Each of the 2,000 grippers built a year has to carry its type and air pressure where a fitter can read them. The place is a smooth strip of the anodised aluminium body, a cylinder 62 mm across. The strip is 10.7 mm wide along the curve, between a switch groove and a jaw's slot, and 42 mm tall. The marking must lie flat on the curve, keep out of both openings, and stand handling, grease and -10 to 60 °C.

A self-adhesive PET film carries the print, stands grease, and at 0.1 mm is thin enough to take the body's curve by hand. It is laser-cut, so a change of outline needs no new die.

The label is 9 mm wide and 28 mm tall, which leaves 1.7 mm of the strip's width for both edges together. The corners are rounded to 1.5 mm, because square ones lift first when a hand rubs past.

CAD program (FreeCAD, mm):

```python
"""Label. Blank, as it lies on the body: x points outward, and z = 0 is its middle."""

import FreeCAD as App
import Part
from FreeCAD import Vector

BODY_D = 62
BODY_H = 44
LABEL_W, LABEL_H, LABEL_T, LABEL_CORNER = 9, 28, 0.1, 1.5


def body_cylinder(radius):
    # the seam is turned to -x, away from the label
    cylinder = Part.makeCylinder(radius, BODY_H, Vector(0, 0, -BODY_H / 2))
    return cylinder.rotated(Vector(0, 0, 0), Vector(0, 0, 1), 180)


label = Part.makeBox(BODY_D, LABEL_W, LABEL_H, Vector(0, -LABEL_W / 2, -LABEL_H / 2))
corners = [e for e in label.Edges if e.BoundBox.XLength > BODY_D / 2]
label = label.makeFillet(LABEL_CORNER, corners)
label = label.common(body_cylinder(BODY_D / 2 + LABEL_T))
label = label.cut(body_cylinder(BODY_D / 2))

result = label
Part.show(result)
```
